Between the motor and the propeller of a spraying drone sits a spacer that centres on the motor and gives the propeller a square seat 13 mm above the motor's top face. From that face the motor has a 17.95 mm boss 3 mm high, then a 7 mm shaft collar up to 4 mm, then a 3.96 mm shaft that goes on up through the propeller's own bore; two M3 screws, 6 mm either side of the axis, clamp propeller and spacer to the motor, and the propeller's hub is 24 mm across. With 1,200 needed a year, each passes 1.2 N m and 42 N of thrust outdoors at up to 5,400 rpm.

Runout here would shake the whole arm, so seat, recess and bore are all turned about one axis, in 6061. The two screw holes are drilled in a jig.

The recess is 18 mm, a close fit on the boss, with a 0.4 mm lead-in. It is 4.5 mm deep, so it clears the shaft's collar by 0.5 mm and the part lands on the motor's flat face, not on the collar. Above it a 4.2 mm bore lets the thin shaft through without touching, because the boss already centres the part.

The outside is 22 mm, which leaves a 2 mm skirt round the boss and stays just inside the propeller's hub. At 1.2 N m the screws, 12 mm apart, share a couple of 100 N each. The 3.2 mm holes leave 3.4 mm of metal to the rim.

The model, in CadQuery:

```python
"""Propeller adapter. z = 0 is the face that the motor stands on; the motor's top face, where the adapter lands, is at z = 42."""

import cadquery as cq

M3_CLOSE = 3.2
M4_CLOSE = 4.2
LEAD_IN = 0.4
MOTOR_H = 42
BELL_HUB_D, BELL_HUB_TOP = 18, 45
SHAFT_COLLAR_H = 1
ADAPTER_D = 22
ADAPTER_TOP = 55
PROP_SCREWS = 12


def half_section(*points):
    """The closed outline through (radius, z) points, to be revolved about z."""
    return cq.Workplane("XZ").polyline(points).close()


PROP_HOLES = [(-PROP_SCREWS / 2, 0), (PROP_SCREWS / 2, 0)]
ADAPTER_RECESS = [(BELL_HUB_D / 2 + LEAD_IN, MOTOR_H), (BELL_HUB_D / 2, MOTOR_H + LEAD_IN), (BELL_HUB_D / 2, BELL_HUB_TOP + SHAFT_COLLAR_H + 0.5)]

adapter = (
    half_section((ADAPTER_D / 2, MOTOR_H), (ADAPTER_D / 2, ADAPTER_TOP), (M4_CLOSE / 2, ADAPTER_TOP), (M4_CLOSE / 2, ADAPTER_RECESS[-1][1]), *ADAPTER_RECESS[::-1])
    .revolve(360, (0, 0, 0), (0, 1, 0))
    .faces(">Z")
    .edges(cq.selectors.RadiusNthSelector(-1))
    .chamfer(LEAD_IN)
    .faces(">Z")
    .workplane(origin=(0, 0, ADAPTER_TOP))
    .pushPoints(PROP_HOLES)
    .hole(M3_CLOSE)
)

result = adapter
```
